Datum for this front half of a toy robot's body: floor below the wheel axis; x right, y forward, z up, in mm. It closes the drive in and carries the chest controls.
- Rear half at y 0, inner half of its 2 mm wall cut back 1.6. Screws: (±24, z 65.2) from the front; (±24.7, z 11.3) from behind, on into a lower grille 58 wide, top z 15.6.
- Shared across the seam: 7 mm bearings, z 26; arm pegs 7.8 x 4.4, z 55.2, drooping 5°.
- Head: its opening leaves 0.15 mm round a neck 43.2 wide with its front at y 9; it rests on the neck's rim at x ±17, z 67.7.
- Gear case: 5 mm bosses at y 10.3, z 29.8, x ±28.8 to ±30.3. The case twists about the wheel axis with up to 0.18 N m a side.
- Push button 30 x 19, z 45; its board 46 x 10.6, centred on z 46.2, front at y 14.6, screws (±19.5, z 46.2).
- Microphone in an 8 mm soft sleeve, z 29.6, front y 21.4, sleeve 1 mm further; trim bar 9.6 x 2.2 over it, z 32.2, seat y 24.
- Drops of 0.85 m; 200,000 a year.

The twist of the gear case sets the least obvious feature. At a lever of 10.3 mm, 0.18 N m becomes 17 N on each boss, so two ribs on each side form a fork round it with about 0.13 mm of play a side. The case then needs no screws into the body.

The shell is ABS, injection moulded and drawn to the front, with 2 mm walls. A lip 1.5 mm long on the inner half of the wall enters the rear half. It stops short of the bearings and arms, which pass through the seam.

Lugs 2.8 mm thick take the neck screws. The lower lugs are 5 mm thick and are clamped between the rear half and the grille.

The microphone's socket is 7.8 mm across, so it squeezes the 8 mm sleeve. A slot 2.8 mm wide leads sound in from behind the trim bar, and only a 0.6 mm notch in the bar's lower edge shows. The button's opening leaves 0.25 mm all round.

The ribs that carry the arm pegs pass just above the button's board, whose top edge is at z 51.5. Their lower edge starts at z 51.9 and their draft brings it down to z 51.77 there, which leaves 0.27 mm. Started at z 51.6, they would overlap the board by 0.03 mm. The whole edge is raised, because a notch at the board alone would lock the shell on its core. The price is that the arm's hook catches behind 1.1 mm of rib under the peg, not 1.4 mm.

CAD program (build123d, mm):

```python
"""Front body."""

import functools
import math
from build123d import *

WALL = 2.0
LAP, LAP_PLAY = 1.5, 0.1  # stepped seams
DRAFT = 0.7
BOND = 0.04
PILOT_D = 1.75
PILOT_DEPTH = 5.8
CLEAR_D = 2.5
BOSS_D = 4.6
BODY_ROWS = [(0, 25.2, 35.6, 4.5, 74, 1.9, 5.5, 2.7), (11, 25.1, 35, 4.2, 74, 1.9, 5.5, 2.7), (20, 24.8, 32.8, 3.1, 73, 1.9, 4.8, 2.5),
             (26, 24.5, 29.2, 2.2, 67, 1.9, 3.2, 2.2), (28.7, 24.4, 26, 1.8, 53.5, 2, 2.2, 2.1), (30.5, 24.4, 24.8, 1.6, 50.6, 2, 2, 2),
             (33, 24.4, 24.4, 1.6, 50.4, 2, 2, 2), (36, 24.4, 24.4, 1.6, 50.4, 2, 2, 2)]
AXLE_Z, BODY_HALF, DECK_Z, DECK_R = 26, 32.7, 57.5, 200
NECK_HALF, NECK_FRONT, NECK_BACK, NECK_TOP, NECK_R = 21.6, 9, -32.1, 68, 4
LUG_X, LUG_Z, LUG_D, LUG_T, CHIN_LUG_T = 24, 65.2, 4.8, 2.8, 5
NECK_FALL = 2
PACK_BOTTOM, PACK_TOP, PACK_HALF_LOW, PACK_HALF_HIGH, PACK_BACK, PACK_CROWN_Z, PACK_CROWN_R, PACK_R = 5.3, 45.6, 19.1, 16.9, -44, 22, 55, 4
PIPE_X = 24.7
PIPES = [(11.3, -33.3), (19.6, -34.9), (27.9, -36.4)]
BUTTON_Z = 45
BUTTON_W = 30
BUTTON_H = 19
BAR_Z, BAR_L, BAR_W, BAR_SEAT_Y = 32.2, 9.6, 2.2, 24
MIC_Z, MIC_D, MIC_H, MIC_Y, SLEEVE_D, SLEEVE_LIP, SLEEVE_SQUEEZE = 29.6, 6, 2.7, 21.4, 8, 1, 0.2
CHIN_TOP = 15.6
CHIN_HALF = 29
CHIN_R = 8
ARM_X = 28.8
ARM_Z = 56.2
ARM_DROOP = 5
SHOULDER_D = 8.2
ARM_KEY_T, ARM_KEY_W, ARM_KEY_L, ARM_KEY_DROP, ARM_HOOK = 4.4, 7.8, 9.4, 1, 1.5
MODULE = 0.5
PINION_Z = 10
GEAR_Z = 34
CENTRES = MODULE * (PINION_Z + GEAR_Z) / 2
CASE_TILT = 20
COVER_END = 28.8
BEARING_D = 7
PIN_BOSS_D = 5
SMALL_T = 1.2
CHEST_Y = 13.4
CHEST_Z = 46.2
CHEST_SCREW_X = 19.5
SUB, CUT_TO = Mode.SUBTRACT, Mode.INTERSECT
BOTH = (-1, 1)


def lean(length, degrees=DRAFT):
    return abs(length) * math.tan(math.radians(degrees))


def across(y):
    """The plane at y with its sketch in x and z; it extrudes toward the back."""
    return Plane.XZ.offset(-y)


def rod(a, b, d, end_d=None):
    """A cylinder, or a cone, from a to b."""
    way = Vector(b) - Vector(a)
    plane = Plane(a, z_dir=way)
    plane = Plane(a, x_dir=plane.x_dir + plane.y_dir * 0.6, z_dir=way)
    if end_d is None:
        return Solid.make_cylinder(d / 2, way.length, plane)
    return Solid.make_cone(d / 2, end_d / 2, way.length, plane)


def post(x, z, tip_y, root_y, d, draft=0.6):
    """A drafted boss or cored hole along y, d across at its narrow end."""
    return rod((x, tip_y, z), (x, root_y, z), d, d + 2 * lean(root_y - tip_y, draft))


def tapping_hole(mouth, way, depth):
    """The drafted pilot hole of a thread-forming screw, with its lead-in."""
    at = lambda t: Vector(mouth) + Vector(way) * t
    d = PILOT_D + 0.04
    return rod(at(0), at(depth), d, d - 2 * lean(depth, 0.6)).fuse(rod(at(0), at(0.3), d + 0.6, d - 0.1))


def pilot(x, z, mouth_y, way, depth=PILOT_DEPTH):
    return tapping_hole((x, mouth_y, z), (0, way, 0), depth)


def block(x0, x1, y0, y1, z0, z1):
    (x0, x1), (y0, y1), (z0, z1) = sorted((x0, x1)), sorted((y0, y1)), sorted((z0, z1))
    return Solid.make_box(x1 - x0, y1 - y0, z1 - z0, Plane((x0, y0, z0)))


def rib(x0, x1, z0, z1, tip_y, root_y, draft=0.6):
    """A rib or pocket along y that has these sizes at its tip and grows toward its root."""
    (x0, x1), (z0, z1) = sorted((x0, x1)), sorted((z0, z1))
    ends = [(tip_y, 0), (root_y, lean(root_y - tip_y, draft))]
    return Solid.make_loft([Wire.make_polygon([(x0 - g, y, z0 - g), (x1 + g, y, z0 - g), (x1 + g, y, z1 + g), (x0 - g, y, z1 + g)]) for y, g in ends], True)


def oblong(plane, length, width, depth, turn=0, taper=0):
    with BuildPart() as part:
        with BuildSketch(plane):
            SlotOverall(length, width, rotation=turn)
        extrude(amount=depth, taper=taper)
    return part.part


def blend(rows, t):
    """The row at t of the fair curve that the rows control."""
    k = min(max(int(t), 0), len(rows) - 2)
    f = t - k
    rows = [[2 * a - b for a, b in zip(rows[0], rows[1])], *rows, [2 * a - b for a, b in zip(rows[-1], rows[-2])]]
    weights = ((1 - f) ** 3, 3 * f ** 3 - 6 * f * f + 4, -3 * f ** 3 + 3 * f * f + 3 * f + 1, f ** 3)
    return [sum(w * v for w, v in zip(weights, column)) / 6 for column in zip(*rows[k:k + 4])]


def full_circle(angle, n):
    """A point of the unit superellipse: n = 2 is round, 6 nearly square."""
    c, s = math.cos(angle), math.sin(angle)
    r = (abs(c) ** n + abs(s) ** n) ** (-1 / n)
    return r * c, r * s


def closed_curve(points):
    return Wire([Edge.make_spline(points, periodic=True, parameters=list(range(len(points) + 1)))])


def skin(point, stations, wall, axis, start, count=40):
    """The loft through the sections point(t, angle), moved by wall along the normal, which points outward here; its two ends are flat and square to axis."""
    sections, e = [], 0.02
    for t in stations:
        ring = []
        for a in (math.radians(start) + k * math.tau / count for k in range(count)):
            normal = (point(t + e, a) - point(t - e, a)).cross(point(t, a + e) - point(t, a - e)).normalized()
            ring.append(point(t, a) + normal * wall)
        if t in (stations[0], stations[-1]):
            level = sum(p.dot(axis) for p in ring) / count
            ring = [p + axis * (level - p.dot(axis)) for p in ring]
        sections.append(closed_curve(ring))
    return Solid.make_loft(sections)


def body_point(t, angle):
    rows = [(-r[0], *r[1:]) for r in BODY_ROWS[:0:-1]] + BODY_ROWS
    x, front, back, bottom, top, chest, shoulder, rump = blend(rows, t)
    ahead, above = math.cos(angle) > 0, math.sin(angle) > 0
    u, v = full_circle(angle, (chest if above else 2.1) if ahead else (shoulder if above else rump))
    return Vector(-x, u * (front if ahead else back), AXLE_Z + v * (top - AXLE_Z if above else AXLE_Z - bottom))


@functools.cache
def belly(wall):
    return skin(body_point, [0.3 + 13.4 * k / 32 for k in range(33)], -wall, Vector(1, 0, 0), 100, 36)


@functools.cache
def torso(wall):
    """The belly between its two flat sides and under the hollow deck, all drafted from the seam."""
    with BuildPart() as part:
        for y in (-50, -0.4, 40):
            half, deck = BODY_HALF - wall - lean(y + 0.4), DECK_Z - wall - lean(y + 0.4)
            rise = DECK_R - math.sqrt(DECK_R ** 2 - half ** 2)
            with BuildSketch(across(y)):
                with BuildLine():
                    Polyline((-half, deck + rise), (-half, -5), (half, -5), (half, deck + rise))
                    ThreePointArc((half, deck + rise), (0, deck), (-half, deck + rise))
                make_face()
        loft(ruled=True)
        add(belly(wall), mode=CUT_TO)
    return part.part


@functools.cache
def pack(wall):
    """The backpack: a tapered box with a crowned back."""
    with BuildPart() as part:
        for y in (-8 - wall, -50):
            g = wall - math.copysign(lean(y + 20), y + 20)
            with BuildSketch(across(y)) as outline:
                Polygon((-PACK_HALF_LOW + g, PACK_BOTTOM - 0.2 + g), (PACK_HALF_LOW - g, PACK_BOTTOM - 0.2 + g),
                        (PACK_HALF_HIGH - g, PACK_TOP + 0.2 - g), (-PACK_HALF_HIGH + g, PACK_TOP + 0.2 - g), align=None)
                fillet(outline.vertices(), PACK_R + 0.8 - wall)
        loft(ruled=True)
        with Locations((0, PACK_BACK + PACK_CROWN_R, PACK_CROWN_Z)):
            Sphere(PACK_CROWN_R - wall, mode=CUT_TO)
        fillet(part.faces().sort_by(Axis.Y)[0].edges(), PACK_R - 0.6 - wall)
    return part.part


def neck_prism(inset, z0, z1):
    with BuildPart() as part:
        with BuildSketch(Plane.XY.offset(z0)) as plan:
            side = [(NECK_HALF - inset - lean(y + 0.4, 0.5), y) for y in (NECK_BACK + inset, -0.4, NECK_FRONT - inset)]
            Polygon(*side, *[(-x, y) for x, y in side[::-1]], align=None)
            fillet(plan.vertices().filter_by(lambda v: abs(v.Y) > 1), NECK_R - inset)
        extrude(amount=z1 - z0)
    return part.part


def neck_rim(y):
    return NECK_TOP - lean(y + 0.4, NECK_FALL)


def neck(wall, over=0):
    with BuildPart() as part:
        with BuildSketch(Plane.YZ):
            Polygon((-40, 45), (20, 45), *[(y, neck_rim(y) + over) for y in (20, -0.4, -40)], align=None)
        extrude(amount=30, both=True)
        add(neck_prism(wall, 52, 80), mode=CUT_TO)
    return part.part


@functools.cache
def hull(wall, over=0):
    return torso(wall).fuse(pack(wall), neck(wall, over))


def beyond_y(y, way):
    return block(-70, 70, y, way * 90, -30, 120)


def arm_place(side):
    return Pos(side * ARM_X, 0, ARM_Z) * Rot(-ARM_DROOP, 0, 0) * Rot(0, 90 - side * 90, 0)


def arm_key(side, play=0.0, out=0.0):
    """The peg that the body's seam closes on, in the arm's frame; its end hooks down behind the shoulder's rib."""
    t, half = ARM_KEY_T / 2 + play, ARM_KEY_W / 2 + play
    edge = t - lean(half, ARM_DROOP + 1)
    with BuildPart() as part:
        for x, length, down in ((out, out + ARM_KEY_L, 0), (play - ARM_KEY_L, ARM_HOOK + 2 * play, ARM_HOOK)):
            section = [(0, t), (-half, edge), (-half - 0.04, ARM_KEY_DROP), (-half, -edge - down), (0, -t - down), (half, -edge - down), (half + 0.04, ARM_KEY_DROP), (half, edge)]
            with BuildSketch(Plane.YZ.offset(x)):
                Polygon(*[(side * u, side * (v - ARM_KEY_DROP)) for u, v in section], align=None)
            extrude(amount=-length)
    return part.part


def shoulder_rib(side, root_y):
    """It carries the inner end of the arm's peg, and passes above the button's board."""
    x = ARM_X - ARM_KEY_L + 0.3
    return rib(side * x, side * (x + 1.5), ARM_Z - 4.3, DECK_Z + 3, 0, root_y, 0.5) - arm_place(side) * arm_key(side, 0.05, 2)


def seam_notches(side, reach=40):
    """Where the gear case's bearing and the arm pass through the seam."""
    return [rod((side * 29, 0, AXLE_Z), (side * reach, 0, AXLE_Z), BEARING_D + 0.2), arm_place(side) * arm_key(side, 0.05, 2),
            rod((side * ARM_X, 0, ARM_Z), (side * reach, 0, ARM_Z), SHOULDER_D + 0.4)]


def lug(side, y0, y1):
    plane = across(y1).shift_origin((side * (LUG_X - 1.6), y1, LUG_Z))
    return oblong(plane, LUG_D + 3.2, LUG_D, y1 - y0, taper=DRAFT) & block(side * (NECK_HALF - 0.7), side * 40, -40, 40, 40, 80)


@functools.cache
def body_shell():
    with BuildPart() as part:
        add(hull(0))
        add(hull(WALL, 4), mode=SUB)
        for s in BOTH:
            add(seam_notches(s), mode=SUB)
    return part.part


def chin_prism(play=0.0):
    """The outline of the lower grille, seen from the front."""
    with BuildPart() as part:
        for y in (-4, 30):
            g = lean(y - 20, 0.5) * (1 if y > 20 else -1) - play
            with BuildSketch(across(y)), Locations((0, CHIN_TOP - 20)):
                RectangleRounded(2 * (CHIN_HALF + g), 2 * (20 + g), CHIN_R + g)
        loft(ruled=True)
    return part.part


def chin_opening():
    """The opening for the lower grille, less the room of the lugs behind its posts."""
    return chin_prism() - [block(s * (PIPE_X - 4), s * 40, -5, CHIN_LUG_T, PIPES[0][0] - 4, PIPES[0][0] + 4) for s in BOTH]


def button_prism(y0, y1, grow=0.0):
    outline = [full_circle(0.3 + k * math.tau / 32, 3.6) for k in range(32)]
    ring = lambda y, g: closed_curve([Vector(u * (BUTTON_W / 2 + g), y, BUTTON_Z + v * (BUTTON_H / 2 + g)) for u, v in outline])
    return Solid.make_loft([ring(y0, grow + lean(y0 - 24)), ring(y1, grow - lean(y1 - 24))], True)


@functools.cache
def front_half():
    with BuildPart() as part:
        add(body_shell())
        add(beyond_y(0, -1) - (beyond_y(-LAP, 1) & hull(WALL / 2 + LAP_PLAY / 2, 4)), mode=SUB)
        for s in BOTH:  # the lip stops short of bearing and arm
            add([block(s * 29, s * 40, -5, 0, AXLE_Z - 4.5, AXLE_Z + 4.5), block(s * 19, s * 40, -5, 0, 49, 62)], mode=SUB)
    return part.part


def bar_prism(y0, y1, grow=0.0):
    return oblong(across(y1).shift_origin((0, y1, BAR_Z)), BAR_L + 2 * grow, BAR_W + 2 * grow, y1 - y0)


def lens_prism(plane, length, sag, other_sag, depth):
    with BuildPart() as part:
        with BuildSketch(plane):
            with BuildLine():
                SagittaArc((-length / 2, 0), (length / 2, 0), sag)
                SagittaArc((length / 2, 0), (-length / 2, 0), other_sag)
            make_face()
        extrude(amount=depth)
    return part.part


pin_y, pin_z = CENTRES * math.cos(math.radians(CASE_TILT)), AXLE_Z + CENTRES * math.sin(math.radians(CASE_TILT))
screw_z = PIPES[0][0]
with BuildPart() as inside:
    add(post(0, MIC_Z, MIC_Y - MIC_H + 0.4, 27, SLEEVE_D + 2.2))
    for s in BOTH:
        add([post(s * CHEST_SCREW_X, CHEST_Z, CHEST_Y + SMALL_T, 26, BOSS_D), shoulder_rib(s, 22)])
        add([post(s * PIPE_X, screw_z, 0, CHIN_LUG_T, 5.4), rib(s * PIPE_X, s * 33, screw_z - 1, screw_z + 1, 0, 22)])  # lug between the rear body's post and the grille's
        for way in BOTH:  # fork for the gear case's pin boss
            z = pin_z + way * (PIN_BOSS_D / 2 + 0.18)
            add(rib(s * (COVER_END + 0.25), s * 33, z, z + way * 1.1, 6, 26))
    add(torso(WALL / 2 + 0.3), mode=CUT_TO)
with BuildPart() as wings:  # the raised pads beside the button
    with BuildSketch(across(30)), Locations((0, BUTTON_Z - 0.5)):
        RectangleRounded(BUTTON_W + 5, 10, 3.5)
    extrude(amount=10)
    add(Pos(0, 0.35, 0) * belly(0), mode=CUT_TO)
    add(belly(0.5), mode=SUB)
with BuildPart() as hollows:  # the scoop over the grille, and a nick at each side
    with BuildSketch(across(30)):
        with Locations((0, CHIN_TOP - 2)):
            RectangleRounded(30, 9.4, 4.5)
    extrude(amount=14)
    add([lens_prism(Plane((s * 26, 30, 22), x_dir=(0, 0, 1), z_dir=(0, -1, 0)), 8, 0.7, 0.7, 10) for s in BOTH])
    add(Pos(0, -0.6, 0) * belly(0), mode=SUB)
with BuildPart() as part:
    add(front_half())
    add([wings.part, inside.part, *[lug(s, 0, LUG_T) for s in BOTH]])
    add([hollows.part, chin_opening(), button_prism(14.8, 30, 0.25), bar_prism(BAR_SEAT_Y, 28, BOND)], mode=SUB)
    add([rod((0, 10, MIC_Z), (0, MIC_Y + SLEEVE_LIP, MIC_Z), SLEEVE_D - SLEEVE_SQUEEZE), rod((0, 10, MIC_Z), (0, 23.2, MIC_Z), MIC_D - 1.2)], mode=SUB)
    add(block(-1.4, 1.4, 22, 26, BAR_Z - 1, BAR_Z), mode=SUB)
    for s in BOTH:
        add([pilot(s * CHEST_SCREW_X, CHEST_Z, CHEST_Y + SMALL_T, 1), *[rod((s * x, -1, z), (s * x, CHIN_LUG_T + 1, z), CLEAR_D) for x, z in ((LUG_X, LUG_Z), (PIPE_X, screw_z))]], mode=SUB)

result = part.part
```
